Output rod of an air cylinder, 10 mm stroke. Datum: the piston's front seat, with the rod retracted.

- Piston, behind the datum: 7 H7 hole, 6.8 mm long, countersunk at 90° to 8.2 mm at its rear. Behind that, 0.8 mm stays free even when the piston's cushion is crushed flat.
- Bearing bore 10.03 mm. A stock seal for a 10 mm rod ends at 21.5 mm; its lips are 9.6 mm when free and are passed over the outer end at assembly.
- Housing face at 21.7 mm. Screw heads stand 6 mm out from it, and whatever is bolted to the rod must clear them.
- Outer end: M5 female thread, held with a spanner while tightening.
- Push 314 N, pull 236 N, short peaks of about 700 N either way on landing, and 30 N sideways at the end.
- The joint to the piston must be airtight. Damp factory air. 10,000 a year.

Stainless 304 resists the damp without a coating that could flake under the seal, and it is ductile enough to rivet. The rod is turned at both ends and ground to 9.98 mm for bearing and seal.

The shoulder takes the push. A 6.97 mm spigot passes through the piston, and its end is riveted into the countersink. The head is only 0.5 mm high, so it stays clear of the housing. Pull stress in the spigot peaks at 700 / 38 = 18 MPa. The 0.03 mm of clearance holds anaerobic sealant.

The nose is at 28.7 mm, 1 mm beyond the screw heads. Its thread is 10 mm deep. Two flats, 8 mm across and 4.5 mm long, take the spanner and stay outside the seal with the rod in.

For assembly, a 20° taper brings the end down to about 9.3 mm, under the free lips, and ramps behind the flats lift the lips back onto the full diameter.

The part in CadQuery (millimetres):

```python
"""Rod."""

import math
import cadquery as cq

ROD = 10
LENGTH = 37
REAR_WALL = 7  # of the housing, behind the piston
CHAMFER = 0.3  # lead-in of the pieces that go into each other
THREAD, PITCH = 5, 0.8
CORE = THREAD - PITCH
THREAD_SINK = 5.2
DRILL_POINT = 140
ROD_D = ROD - 0.02  # f8
ROD_PROUD = 7  # retracted, 1 beyond the head of an ISO 4762 M5 mounting screw on its washer
ROD_THREAD, ROD_CORE = 10, 12.5
FLATS, FLATS_L = 8, 4.5  # for an ISO 272 spanner
FLATS_LEAD = 0.45  # lifts the seal's lips off the flats
ROD_LEAD, ROD_LEAD_ANGLE = 1, 20  # passes the seal's lips
SPIGOT_HOLE = 7  # H7
SPIGOT_D = SPIGOT_HOLE - 0.03  # leaves room for anaerobic sealant
RIVET_SINK, RIVET_D, RIVET_H = 8.2, 8.6, 0.5
PISTON_L = 8.4
RECESS_DEPTH = 0.8
CUSHION_PROUD = 0.7
PISTON_Y = REAR_WALL + CUSHION_PROUD
WEB = PISTON_L - 2 * RECESS_DEPTH
SHOULDER_Y = PISTON_Y + PISTON_L - RECESS_DEPTH
ROD_L = LENGTH + ROD_PROUD - SHOULDER_Y
LEAD_ANGLE = 30


def tan(degrees):
    return math.tan(math.radians(degrees))


# z = 0 is the rod's shoulder
rod = (
    cq.Workplane("XZ")
    .polyline([
        (0, -WEB), (SPIGOT_D / 2, -WEB), (SPIGOT_D / 2, 0), (ROD_D / 2, 0), (ROD_D / 2, ROD_L - ROD_LEAD),
        (ROD_D / 2 - ROD_LEAD * tan(ROD_LEAD_ANGLE), ROD_L), (CORE / 2, ROD_L), (CORE / 2, ROD_L - ROD_CORE),
        (0, ROD_L - ROD_CORE - CORE / 2 / tan(DRILL_POINT / 2)),
    ])
    .close()
    .revolve(360, (0, 0), (0, 1))
    .faces(">Z").workplane(origin=(0, 0, ROD_L))
    .cskHole(THREAD, THREAD_SINK, 90, depth=ROD_THREAD)
)

flat = (
    cq.Workplane("XZ", origin=(0, 0, ROD_L - FLATS_L))
    .polyline([
        (FLATS / 2, FLATS_L), (FLATS / 2, 0), (ROD / 2 - FLATS_LEAD, 0),
        (ROD / 2, -FLATS_LEAD / tan(LEAD_ANGLE)), (ROD / 2, FLATS_L),
    ])
    .close()
    .extrude(ROD, both=True)
)

# riveted into the piston's countersink
head = (
    cq.Workplane("XZ")
    .polyline([
        (0, -WEB - RIVET_H), (RIVET_D / 2, -WEB - RIVET_H), (RIVET_D / 2, -WEB), (RIVET_SINK / 2, -WEB),
        (0, -WEB + RIVET_SINK / 2),
    ])
    .close()
    .revolve(360, (0, 0), (0, 1))
    .faces("<Z").edges().fillet(CHAMFER)
)

result = rod.cut(flat).cut(flat.mirror("YZ")).union(head)
```
